- One of two equal blocks, one behind the other, that give lift above the thruster duct of an underwater drone. Together they have 45 mm of length.
- Datum: hull axis, z up. The duct is 45.4 mm across, and the blocks are fixed to it.
- Side intakes join the duct and reach up to z = 13.1. Their seats in the outer skin begin 38.5 mm from the middle plane.
- For service the skin slides 17 mm aft over the first block: a ring of 45 mm inner radius, with a ceiling at z = 43.5 and 10 mm wide tabs down to 41.5 mm radius at 45° and 135°.
- Air must pass along the crown.
- From aft, a key must reach a screw at 32 mm radius, top, and an 8 mm hose a valve at 28.5 mm, 45°. A pressure sensor at 26 mm, 135°, needs a straight way too.
- 300 m depth; ten blocks yearly.

I make each block a saddle, 22 mm thick, so that two fill the length with 1 mm over. It sits on the duct with a 45.6 mm bore and ends at z = 14, just above the intakes.

Subsea foam of 0.25 g/cm³ holds at 300 m. It is routed from board as a flat outline and coated with epoxy.

Outside it follows a 44.2 mm radius, so the skin's ring slides over with 0.8 mm to spare. The sides stop at 38 mm, and the flat top at z = 41 leaves 2.5 mm for air. Notches at 45° and 135° let the tabs slide past.

The tool ways run straight through both blocks: a 6.5 mm hole for the key, and two slots 9 mm wide that open into the bore and reach out to 33 mm, one toward the valve and one toward the sensor. Each block still lifts about 20 g.

The model, in CadQuery:

```python
"""Tail foam. A saddle on the duct; ends above the intakes. Drawn flat: here y is up, and z runs along the hull's axis."""

import cadquery as cq

WALL = 2
DIAGONALS = (45, 135, 225, 315)
CEILING_Z = 43.5
CROWN_WAY = 2.5
TAB_R = 46.3
TAB_T = 4.8
VALVE_R = 28.5
ROTOR_R = 20
DUCT_R = ROTOR_R + 0.7
FOOT_R = 32
THIN_FOAM_T = 22
TAIL_FOAM_R = 44.2
ROUTED_R = 2.6


def tail_arch(low):
    """What lies above that height inside the tail cone, with ways for the air at the crown, the skin's tabs, and the housing's screws and their key."""
    block = (
        cq.Workplane("XY", origin=(0, low, 0))
        .box(76, CEILING_Z - CROWN_WAY - low, THIN_FOAM_T, centered=(True, False, False))
    )
    tabs = (
        cq.Workplane("XY")
        .polarArray(TAB_R, DIAGONALS[0], 90, 2)
        .rect(2 * TAB_T + 1.6, 12)
        .extrude(THIN_FOAM_T)
        .edges("|Z")
        .fillet(ROUTED_R)
    )
    screws = cq.Workplane("XY").polarArray(FOOT_R, 0, 360, 4).circle(3.25).extrude(THIN_FOAM_T)
    return cq.Workplane("XY").circle(TAIL_FOAM_R).extrude(THIN_FOAM_T).intersect(block).cut(tabs).cut(screws)


bore = DUCT_R + WALL + 0.1
duct = cq.Workplane("XY").circle(bore).extrude(THIN_FOAM_T)
# straight ways to the vacuum plug, for key and hose, and to the pressure sensor
ways = (
    cq.Workplane("XY")
    .polarArray(VALVE_R - 5, DIAGONALS[0], 90, 2)
    .slot2D(10 + 9, 9)
    .extrude(THIN_FOAM_T)
)

result = tail_arch(14).cut(duct).cut(ways)
```
